This is the moving member of a spring-loaded water valve in a plunger pump, closing a 15 mm bore whose flat seat face is 19.8 mm across. Above the seat face, a cage guides it in an 18.4 mm bore and stops its rim at a height of 5 mm, after a lift that should be 2 to 3 mm, and a spring 10.5 mm outside and 9.1 mm inside, seated in the cage at 11 mm, presses on its top. It opens and closes 1,450 times a minute in water of up to 60 °C, holds 350 bar from above when shut, and is needed 24,000 times a year.

Thickness and lift share the 5 mm under the stop. At 2.5 mm thick the plate lifts 2.5 mm, in the middle of the range. Bending over the 15 mm bore is then about 1.24 × 35 × (7.5/2.5)² = 390 MPa, which hardened 420 stainless steel carries. A 1.5 mm plate would see nearly 1,100 MPa and lift too far.

The plate is 18 mm across, 0.2 mm clear of its guide all round. It overlaps the bore by 1.5 mm, so the shut valve bears 8,900 N on 78 mm², or 115 MPa.

On top a hub 8.5 mm across and 1.5 mm high stands inside the spring and keeps it central. It also thickens the middle, where bending is greatest.

The plate is turned from bar, hardened to 52 HRC and ground on the underside, the only face that has to seal.

CAD program (CadQuery, mm):

```python
"""Valve plate."""

import cadquery as cq

DISC_D = 18
DISC_T = 2.5
DISC_HUB_D = 8.5
DISC_HUB_H = 1.5

result = (
    cq.Workplane("XY")
    .circle(DISC_D / 2)
    .extrude(DISC_T)
    .faces(">Z")
    .edges()
    .chamfer(0.3)
    .union(
        cq.Workplane("XY")
        .circle(DISC_HUB_D / 2)
        .extrude(DISC_T + DISC_HUB_H)
        .faces(">Z")
        .edges()
        .chamfer(0.5)
    )
)
```
